One pin passes through the head of a piston rod and drives a lever at each end. The head is 5.4 mm thick and can be drilled to suit. Measured from its middle, each lever fills the space from 2.8 to 4.8 mm, and hard wear plates stand at 5 mm on both sides. The levers have hardened forks 2.54 mm wide, in which the pin slides and rolls by about 0.6 mm per stroke, two million cycles a year, greased. Each fork loads it with up to 76 N. It must not drift sideways into a plate, and a fitter with a hand press must get it central without measuring.

A 2.5 mm pin leaves 0.04 mm of play in the forks. On the 1.8 mm of straight pin inside each fork, 76 N presses about 1,100 MPa, so soft steel is out: I use 100Cr6, turned, hardened through to 60 HRC and ground.

The length is 9.6 mm. That reaches the outer face of both levers and leaves 0.2 mm to each plate. A press fit in the rod's head holds the pin, and a collar, 3.4 mm across and 0.6 mm thick, stops it when it is central. The collar needs a counterbore in the head, so that it stays clear of the lever.

Bending is mild: 76 N on an arm of about 2.1 mm gives 104 MPa. Both ends have 0.2 mm chamfers, for pressing in and so that no sharp edge faces a plate. The forks don't need them, as they slide over the pin from the side.

The part in OpenSCAD (millimetres):

```openscad
// Cross pin. Z runs along it from the end nearer the collar; the middle of the rod's head is at Z = 4.8.

$fn = 96;

EDGE = 0.2;  // chamfer of both ends
YOKE_T = 5.4;
PIN_D = 2.5;  // also where it runs in the forks
CROSS_L = 9.6;
CROSS_COLLAR = 3.4;
CROSS_COLLAR_L = 0.6;
CROSS_SEAT_H = 0.9;
CROSS_SHOULDER = (CROSS_L - YOKE_T) / 2 + CROSS_SEAT_H;

module chamfered_pin(d, l, c) {
    rotate_extrude()
        polygon([
            [0, 0],
            [d / 2 - c, 0],
            [d / 2, c],
            [d / 2, l - c],
            [d / 2 - c, l],
            [0, l]
        ]);
}

// Pressed through the rod's head until its collar seats; each end drives one lever
union() {
    chamfered_pin(PIN_D, CROSS_L, EDGE);
    translate([0, 0, CROSS_SHOULDER - CROSS_COLLAR_L])
        cylinder(d = CROSS_COLLAR, h = CROSS_COLLAR_L);
}
```
